Behind the brake of a small electric motor, a carrier is needed for the encoder's reader and two terminal strips. With the shaft as origin, the brake's end face is 56 mm across and is held by three long M3 screws on a 48 mm circle, at 90, 210 and 330 degrees, which can clamp the carrier as well. The encoder's ring, 20.4 mm across, turns with the shaft, its lower face level with the surface that the reader stands on.

The reader takes M3 screws at x = ±14, y = −27.7. The strips take M3 screws at x = −30.5, y = ±14, and at x = 30.5, y = ±19.25; nuts can't be reached. A bundle of leads rises at y = 34. The round cover has a 90 mm bore. Parts weigh 50 g in all, and wires are pushed in with up to 50 N. Make 20 a year.

This is a flat carrier with many holes, so it is laser-cut from 3 mm 5052-H32 and then drilled and tapped. Since nuts can't be reached, the reader and strips screw into the plate itself; 3 mm gives M3 six turns of thread.

The outline is an 82 mm disc, which leaves 4 mm to the cover all round and still has metal outside the farthest strip screw, 36 mm from the shaft. On the +y side it is cut straight at y = 30, so the leads pass between plate and cover and needn't be threaded through a hole.

The encoder ring's lower face is level with the plate's top and would rub on it. A 24.4 mm hole in the middle gives it 2 mm all round.

Three 3.4 mm holes let the brake's own screws clamp the plate, so it needs no fixing of its own.

The model, in CadQuery:

```python
"""Encoder plate."""

import math
import cadquery as cq

SIDES = (-1, 1)
SHEET = 3
CLEAR = {3: 3.4, 4: 4.5, 5: 5.5, 6: 6.6, 8: 9, 10: 11}
COVER_BORE = 90
BRAKE_D = 56
BRAKE_PCD = 48
BRAKE_SCREWS = [(BRAKE_PCD / 2 * math.cos(math.radians(a)), BRAKE_PCD / 2 * math.sin(math.radians(a))) for a in (90, 210, 330)]
ENCODER_D = 20.4
READER_SCREWS = [(-14, -27.7), (14, -27.7)]
PHASE_STRIP, SIGNAL_STRIP = (-30.5, 3, 7, 3.2), (30.5, 9, 3.5, 2.4)  # terminal strips: x, poles, pitch, wire entry
STRIP_EAR = 7


def strip_screws(strip):
    x, poles, pitch, _ = strip
    return [(x, s * (poles * pitch + STRIP_EAR) / 2) for s in SIDES]


STRIP_HOLES = strip_screws(PHASE_STRIP) + strip_screws(SIGNAL_STRIP)

# way for the leads
leads = (
    cq.Workplane("XY", origin=(0, BRAKE_D / 2 + 2, 0))
    .box(COVER_BORE, COVER_BORE, SHEET, centered=(True, False, False))
)

plate = (
    cq.Workplane("XY")
    .circle(COVER_BORE / 2 - 4)
    .extrude(SHEET)
    .cut(leads)
    .faces(">Z")
    .workplane(origin=(0, 0, 0))
    .hole(ENCODER_D + 4)
    .pushPoints(BRAKE_SCREWS)
    .hole(CLEAR[3])
    .pushPoints(READER_SCREWS + STRIP_HOLES)
    .hole(3)
)

result = plate
```
